Two battery packs plug into a row of four sockets on a drone's deck, at −32 (black), −16 (red), 16 (black) and 32 mm (red), and this part must make it impossible to put one pack's two plugs anywhere but in one pair, the right way round. The plug bodies are round, 10.5 mm for black and 11.2 mm for red, about 12.5 mm long, and neither colour's contact enters the other's socket. A folded antenna mast lies to one side, its nut 8.5 mm from the row's centre line, users pull the plugs out by hand in wet weather, and with one for each pack, 400 are needed a year.

The sockets already keep the colours apart: the red plug's 9.2 mm sleeve stops at the black socket's 8.6 mm bore, and the black plug's 5.5 mm contact stops at the red socket's 6 mm pin. What remains is a pack with one plug in each pair, so I tie its two plugs together at 16 mm. That pitch occurs only within a pair, since the middle sockets are 32 mm apart. Turned round, each plug meets the wrong colour and stops.

The shape is a rounded bar with two holes, 10.8 and 11.5 mm, each 0.3 mm over its plug for adhesive. The different holes also keep the plugs from being swapped when the pair is assembled.

It is 14.5 mm wide, leaving at least 1.5 mm of wall round the larger plug and 1.2 mm to the mast's nut. A height of 10 mm holds most of the plugs' length, so they stay parallel, and gives fingers something to pull. For 400 a year I sinter it in PA12: tough, insulating and free of tooling.

The part in build123d (millimetres):

```python
"""Plug yoke. Makes one plug of a pack's two poles, which fits only a black and red pair of sockets, and only one way round."""

from build123d import *

SOCKET_X = (-32, -16, 16, 32)
BLACK_POLE, RED_POLE = (10.5, 8.6, 5.5), (11.2, 9.4, 6)  # shroud, its bore, pin: neither pole's plug enters the other's socket
YOKE_H = 10
YOKE_W = 14.5
YOKE_PLAY = 0.3
CUT = Mode.SUBTRACT


def holes(points, d):
    with Locations(*points):
        Circle(d / 2, mode=CUT)


pitch = SOCKET_X[1] - SOCKET_X[0]
with BuildPart() as yoke:
    with BuildSketch():
        SlotCenterToCenter(pitch, YOKE_W)
        for s, pole in ((-1, BLACK_POLE), (1, RED_POLE)):
            holes([(s * pitch / 2, 0)], pole[0] + YOKE_PLAY)
    extrude(amount=YOKE_H)

result = yoke.part
```
